In the cutting head of a 3 kW fibre laser, this part holds the focusing lens and lets it be shifted sideways until the beam passes through the middle of the nozzle. It stands on the floor of a 40 mm bore; the lens, 30 mm across with a 4 mm edge and 26 mm of clear aperture, lies with its flat face 6 mm above that floor and is kept in by a ring with an M32 x 0.75 thread, screwed in from above until its top is 12 mm above the lens's flat face. Two M6 set screws, 45° to either side of the front, and a 20 N spring plunger at the back act on the part 11 mm above the floor, and should also keep it from lifting. The head accelerates at up to 10 m/s², and 100 are needed a year.

Centring needs free room around the cell, so it is 38 mm across in the 40 mm bore and can move 1 mm any way. The two screws push it against the plunger. Cell, lens and ring weigh about 42 g, so acceleration adds only 0.4 N to the plunger's 20 N.

The screws work in a groove 7 mm wide and 1 mm deep. Its lower flank lies against the underside of the screws, which stops the cell from lifting. Between groove and thread 2 mm of wall remain.

The cell is turned from 6061 bar. The lens's seat, its 30.1 mm bore and the thread are cut in one chucking, so the ring presses squarely and does not tilt the lens. The 6 mm floor under the lens sets its height and is bored to the 26 mm aperture. The cell is 20 mm high, which puts its rim 2 mm above the ring. It is anodised black.

The model, in FreeCAD:

```python
"""Focus cell."""

import FreeCAD as App
import Part
from FreeCAD import Vector


def turned(profile):
    """Revolves a profile of (diameter, place along the axis) about Z."""
    points = [Vector(d / 2, 0, at) for d, at in profile]
    section = Part.Face(Part.makePolygon(points + points[:1]))
    return section.revolve(Vector(0, 0, 0), Vector(0, 0, 1), 360)


LENS_THREAD = (32, 0.75, 7)  # diameter, pitch, start
APERTURE = 26
LENS_D = 30
LENS_EDGE = 4
CELL_Z, CELL_FLOOR, CELL_D, CELL_WAIST, LENS_POCKET, CENTRING_Z = 191, 6, 38, 36, 14, 202
CELL_WAIST_Z = [CENTRING_Z - CELL_Z - CELL_FLOOR + z for z in (-3, 4)]


def lens_pocket(floor):
    """The bore of a lens holder, from its mouth down; the lens lies on z = 0."""
    d, pitch, start = LENS_THREAD
    return [(d, LENS_POCKET), (d, start - pitch), (d - pitch, start - pitch), (d - pitch, LENS_EDGE), (LENS_D + 0.1, LENS_EDGE), (LENS_D + 0.1, 0), (APERTURE, 0), (APERTURE, -floor)]


low, high = CELL_WAIST_Z
# two screws and a plunger in its groove centre the beam in the nozzle
cell = turned(lens_pocket(CELL_FLOOR) + [(CELL_D, -CELL_FLOOR), (CELL_D, low), (CELL_WAIST, low), (CELL_WAIST, high), (CELL_D, high), (CELL_D, LENS_POCKET)])

result = cell
Part.show(result)
```
